A delivery robot's lidar looks out through a slot between base and body. This part is the slot's floor and hides the base's electronics and battery. Datum: the deck's top face and centre, y rearward, mm.

- M4 threads in the deck: (0, ±210), (±126, −187), (±198, ±77), (±222, ±21), (±114, ±216).
- Side covers end 3 above the deck; continue their outline. Their forked tabs, 2.5 thick with 12.4 slots, lie on the deck round (±114, ±216) and need something to hold on to.
- A camera recess in the front cover, 130 wide and 229.5 ahead at that edge, must run on upward.
- Passing through: the lidar, 66 square, at the centre; posts with feet, x 162 to 177, y 104 ± 12.5, at all four corners; a pedestal, 74 x 16, at (−148, 159), turned 133°.
- A 50 mm fan at (−42, 140), top 2 below the datum, draws air from the slot.
- Over two 22 mm holes in the deck, at (±160, −149), this part has holes of the same size, closed by plugs with 26 mm heads for a 3 mm panel.

Stay under 25 high, below the lidar's beam. 1,000 a year.

With sixteen fixings, six large openings and a grille, this is a moulding; flame-retardant ABS suits the battery below. The wall is 3 mm and the top lies 16 mm above the deck, clear of the beam.

Each screw sits at the bottom of a pocket whose 2.5 mm floor stands on the deck. The short M4 screws clamp solid plastic, and their heads disappear from view. The pockets' side walls are only about 1.7 mm thick, little more than half of the top, to keep sink marks down. Outside they measure 11.8 mm, which lets the side covers' 12.4 mm forks slide round them.

Over the fan, seven slots 3.5 mm wide form a grille. A duct with a 47 mm bore reaches down to 1 mm above the fan, so it draws from the slot and not from the warm base.

The band round the edge is nearly upright, with a 1.2 mm radius outside and 1.5 mm inside. Ten 5 mm holes vent the top.

CAD program (FreeCAD, mm):

```python
"""Top cover. z = 0 is the floor; the deck's top, the brief's datum, lies at z = 203."""

import math
import FreeCAD as App
import Part
from FreeCAD import Vector

WALL = 3
SEAM = 0.4
CLEAR = {2: 2.4, 3: 3.4, 4: 4.5, 5: 5.5, 6: 6.6}  # clearance holes, ISO 273
BASE_ROWS = [(20, 240), (118, 246.5), (230, 238.5)]  # height, half width
BASE_FULL = 3.4  # fullness of the plan: 2 is a circle
BASE_DRAFT = 3.5  # how far each half leans in from the side seam
BAND_Z = 206
COVER_Z = 219
RECESS_ROWS = [(180, 248.5, 60), (BAND_Z, 229.5, 65), (232, 221.5, 97)]  # height, distance ahead, half width
RECESS_FLARE, RECESS_BLEND, COVER_BLEND = 1.5, 8, 1.2
TAB_X, TAB_Y = 114, 216
COVER_SCREWS = [(0, -210), (0, 210), (126, -187), (-126, -187)] + [(i * x, j * y) for x, y in ((198, 77), (222, 21), (TAB_X, TAB_Y)) for i in (1, -1) for j in (1, -1)]
COVER_VENTS = [(i * x, j * y) for x, y in ((211, 128), (181, 49)) for i in (1, -1) for j in (1, -1)] + [(169, 142), (-169, 142)]
POCKET_D, VENT_D = 9, 5
POCKET_FLOOR, POCKET_BOSS_D = 2.5, 11.8
PLUG_X = 160
PLUG_Y = -149
PLUG_HOLE = 22
THICK = 3
DECK_Z = 200
DECK_TOP = DECK_Z + THICK
TRUNK_XY = (-148, 159)
TRUNK_TURN = 133
PEDESTAL = (74, 16)
POST_X = 173
POST_Y = 104
POST = (8, 25)
STRAP_Y = 140
COMPUTER_XY = (-42, STRAP_Y)
FAN_BORE = 47
GRILLE_SLOT = 3.5
GRILLE_PITCH = 6
DUCT_Z = 202
DUCT_T = 1.4
LIDAR_BASE = 66
RECESS_LEAN = math.degrees(math.atan2(RECESS_ROWS[0][1] - RECESS_ROWS[1][1], RECESS_ROWS[1][0] - RECESS_ROWS[0][0]))
SIDES = (1, -1)
CORNERS = [(i, j) for j in (-1, 1) for i in SIDES]


def sin(degrees):
    return math.sin(math.radians(degrees))


def cos(degrees):
    return math.cos(math.radians(degrees))


def grid(width, length, middle=(0, 0)):
    return [(middle[0] + i * width / 2, middle[1] + j * length / 2) for i, j in CORNERS]


TRUNK = App.Placement(Vector(*TRUNK_XY), App.Rotation(Vector(0, 0, 1), TRUNK_TURN))


def spline(points, start, end):
    """A cubic spline through points at the parameters 0, 1, 2..., with the given end derivatives."""
    last = len(points) - 1
    poles = list(points)
    for _ in range(50):
        poles[0] = (points[0] * 3 + start - poles[1]) * 0.5
        for k in range(1, last):
            poles[k] = (points[k] * 6 - poles[k - 1] - poles[k + 1]) * 0.25
        poles[last] = (points[last] * 3 - end - poles[last - 1]) * 0.5
    poles = [points[0], points[0] + start * (1 / 3)] + poles[1:-1] + [points[last] - end * (1 / 3), points[last]]
    curve = Part.BSplineCurve()
    curve.buildFromPolesMultsKnots(poles, [4] + [1] * (last - 1) + [4], [float(k) for k in range(last + 1)], False, 3)
    return curve.toShape()


def plan_point(angle, half, length, middle, full, inset=0.0, lean=0.0):
    """A point of a bulging square, moved inward by inset."""
    c, s = cos(angle), sin(angle)
    r = (abs(c) ** full + abs(s) ** full) ** (-1 / full)
    u, v = r * c, r * s
    normal = Vector(math.copysign(abs(u) ** (full - 1), u) / half, math.copysign(abs(v) ** (full - 1), v) / length, 0)
    normal.normalize()
    return Vector((half - lean * abs(v)) * u, middle + length * v, 0) - normal * inset


def plan(half, front, rear, middle, full, inset=0.0, lean=0.0):
    """The outline of a shell seen from above: a front and a rear half that meet at y = middle."""
    halves = []
    for start, length, way in ((180, front, -1), (0, rear, 1)):
        points = [plan_point(start + 180 * k / 16, half, length, middle, full, inset, lean) for k in range(17)]
        step = (length - inset) * math.pi / 16
        halves.append(spline(points, Vector(-way * lean / length, way, 0) * step, Vector(-way * lean / length, -way, 0) * step))
    return Part.Wire(halves)


def slab(z0, z1, y0=-400, y1=400):
    return Part.makeBox(800, y1 - y0, z1 - z0, Vector(-400, y0, z0))


def recess_row(x, y, z, radius):
    """The recess's outline at one height, with its two inner corners rounded."""
    turn = math.degrees(math.atan2(1, RECESS_FLARE))
    middle = x - radius * math.tan(math.radians(turn / 2))
    bend = [(middle + radius * sin(a), y - radius + radius * cos(a)) for a in (0, turn / 2, turn)]
    right = [Vector(u, v, z) for u, v in bend]
    left = [Vector(-u, v, z) for u, v in bend]
    right_end = Vector(x + 40 * RECESS_FLARE, y - 40, z)
    left_end = Vector(-x - 40 * RECESS_FLARE, y - 40, z)
    return Part.Wire([
        Part.makeLine(left[0], right[0]),
        Part.Arc(*right).toShape(),
        Part.makeLine(right[2], right_end),
        Part.makeLine(right_end, left_end),
        Part.makeLine(left_end, left[2]),
        Part.Arc(left[2], left[1], left[0]).toShape(),
    ])


def base_body(inset=0.0):
    """The barrel of the base, with the depth camera's recess."""
    rows = []
    for z, ahead, half in RECESS_ROWS:
        y, x = inset / cos(RECESS_LEAN) - ahead, half + inset / 2
        rows.append(recess_row(x, y, z + inset / 6, RECESS_BLEND + inset))
    scoop = Part.makeLoft(rows, True, True)
    outlines = [plan(half, half, half, 0, BASE_FULL, inset, BASE_DRAFT).translated(Vector(0, 0, z)) for z, half in BASE_ROWS]
    body = Part.makeLoft(outlines, True, False, False, 8)
    return body.cut(scoop)


def fillet_top(shape, radius):
    top = max(shape.Faces, key=lambda f: f.CenterOfMass.z)
    return shape.makeFillet(radius, top.Edges)


def fan_duct():
    r, high, draft = FAN_BORE / 2, COVER_Z - WALL - DUCT_Z + 0.5, 0.2
    return Part.makeCone(r + DUCT_T, r + DUCT_T + draft, high).cut(Part.makeCone(r, r - draft, high))


def round_hole(x, y, diameter):
    return Part.makeCylinder(diameter / 2, WALL, Vector(x, y, COVER_Z - WALL))


def rounded_hole(width, length, radius):
    box = Part.makeBox(width, length, WALL, Vector(-width / 2, -length / 2, COVER_Z - WALL))
    return box.makeFillet(radius, [e for e in box.Edges if e.BoundBox.ZLength > WALL / 2])


def slot_hole(x, y, length, width):
    """A slot along y."""
    r, h, z = width / 2, (length - width) / 2, COVER_Z - WALL
    a, b = Vector(x + r, y - h, z), Vector(x + r, y + h, z)
    c, d = Vector(x - r, y + h, z), Vector(x - r, y - h, z)
    outline = Part.Wire([
        Part.makeLine(a, b),
        Part.Arc(b, Vector(x, y + h + r, z), c).toShape(),
        Part.makeLine(c, d),
        Part.Arc(d, Vector(x, y - h - r, z), a).toShape(),
    ])
    return Part.Face(outline).extrude(Vector(0, 0, WALL))


room = fillet_top(base_body(WALL).common(slab(BAND_Z, COVER_Z - WALL)), WALL / 2)
cover = fillet_top(base_body().common(slab(BAND_Z + SEAM, COVER_Z)), COVER_BLEND)
cover = cover.cut(room)

bosses, pockets = [], []
for x, y in COVER_SCREWS:
    bosses.append(Part.makeCone(POCKET_BOSS_D / 2, POCKET_BOSS_D / 2 + 0.3, COVER_Z - 1 - DECK_TOP, Vector(x, y, DECK_TOP)))
    pockets.append(Part.makeCylinder(CLEAR[4] / 2, POCKET_FLOOR, Vector(x, y, DECK_TOP)))
    pockets.append(Part.makeCone(POCKET_D / 2 - 0.25, POCKET_D / 2, COVER_Z - DECK_TOP - POCKET_FLOOR, Vector(x, y, DECK_TOP + POCKET_FLOOR)))
cover = cover.fuse(bosses)
for pocket in pockets:
    cover = cover.cut(pocket)

holes = [round_hole(x, y, VENT_D) for x, y in COVER_VENTS]
holes += [round_hole(x, PLUG_Y, PLUG_HOLE) for x in (PLUG_X, -PLUG_X)]
for x, y in grid(2 * POST_X - 7, 2 * POST_Y):
    holes.append(rounded_hole(POST[0] + 9, POST[1] + 2, 1).translated(Vector(x, y, 0)))
holes.append(rounded_hole(PEDESTAL[0] + 2, PEDESTAL[1] + 2, 4).transformed(TRUNK.toMatrix()))
for k in range(-3, 4):
    length = 2 * round(math.sqrt((FAN_BORE / 2 - 1.5) ** 2 - (k * GRILLE_PITCH) ** 2))
    holes.append(slot_hole(COMPUTER_XY[0] + k * GRILLE_PITCH, COMPUTER_XY[1], length, GRILLE_SLOT))  # the fan's grille
holes.append(rounded_hole(LIDAR_BASE + 3, LIDAR_BASE + 3, 7))
cover = cover.cut(holes)

cover = cover.fuse(fan_duct().translated(Vector(*COMPUTER_XY, DUCT_Z))).removeSplitter()

result = cover
Part.show(result)
```
